At each end of a robot's track, a buffer stands on an upright steel post, which is welded to a flat foot. Two braces per post keep it upright when the carriage runs in.

- Datum: the corner between the post's inner face and the foot's top. The post is 225 mm high and 340 wide; the foot runs 270 mm inward from the post.
- The buffer is 200 mm across. Its axis is 105 mm above the foot, and it swells when crushed. The braces stand on the same side as the buffer.
- The foot's M20 screws lie 200 mm to either side of the middle.
- Load: 120 kN along the buffer's axis, pushing the post outward.
- At full crush, a wide cross plate of the carriage comes to 100 mm from the post. Its lower edge is 160 mm above the foot.
- Quantity: 120 a year.

The push bends the post about its foot with 120 kN x 105 mm = 12.6 kNm, or 6.3 kNm for each brace. A deep plate standing along the track takes this best. At the foot it is 260 mm long and 20 thick, so bending gives only about 28 MPa, and the long weld is lightly loaded too.

The carriage's cross plate sets the slope. The brace is 215 mm high at the post, where its top is 20 mm wide, and falls to a 15 mm toe. At 100 mm from the post it is 148 mm high, so the plate passes 12 mm above it with the buffer fully crushed. A rectangular brace of the same height would be struck.

With their centres 160 mm from the middle, the braces leave 50 mm beside the buffer for swelling, and room for the heads of the foot's screws.

S235 plate welds well. The outline is plain, so it is plasma-cut, with no machining.

The model, in build123d:

```python
"""Buffer gusset, one of the post's two braces. Y runs inward along the track and Z up; the corner between the post's inner face and the foot's top lies at Y = 30, Z = 335, and X = 0 is the middle of the plate's thickness."""

import math
from build123d import *

DECK_TOP = 310
BUFFER_POST = (340, 225, 30)
BUFFER_FOOT = (450, 300, 25)
BUFFER_GUSSET = 20


def outline(corners, radius=0, plane=Plane.XY):
    """A polygon as a face; a corner may carry its own radius as a third number."""
    face = Face(Wire.make_polygon([corner[:2] for corner in corners]))
    for corner in corners:
        if r := corner[2] if len(corner) > 2 else radius:
            face = face.fillet_2d(r, [min(face.vertices(), key=lambda v: math.dist((v.X, v.Y), corner[:2]))])
    return face.moved(plane.location)


def prism(corners, start, end, plane=Plane.XY, radius=0):
    return Solid.extrude(outline(corners, radius, plane.offset(start)), plane.z_dir * (end - start))


BUFFER_FOOT_TOP = DECK_TOP + BUFFER_FOOT[2]

back, toe, top = BUFFER_POST[2], BUFFER_FOOT[1] - 10, BUFFER_FOOT_TOP + BUFFER_POST[1] - 10
with BuildPart() as part:
    add(prism([(back, BUFFER_FOOT_TOP), (toe, BUFFER_FOOT_TOP), (toe, BUFFER_FOOT_TOP + 15), (back + 20, top), (back, top)], -BUFFER_GUSSET / 2, BUFFER_GUSSET / 2, Plane.YZ))

result = part.part
```
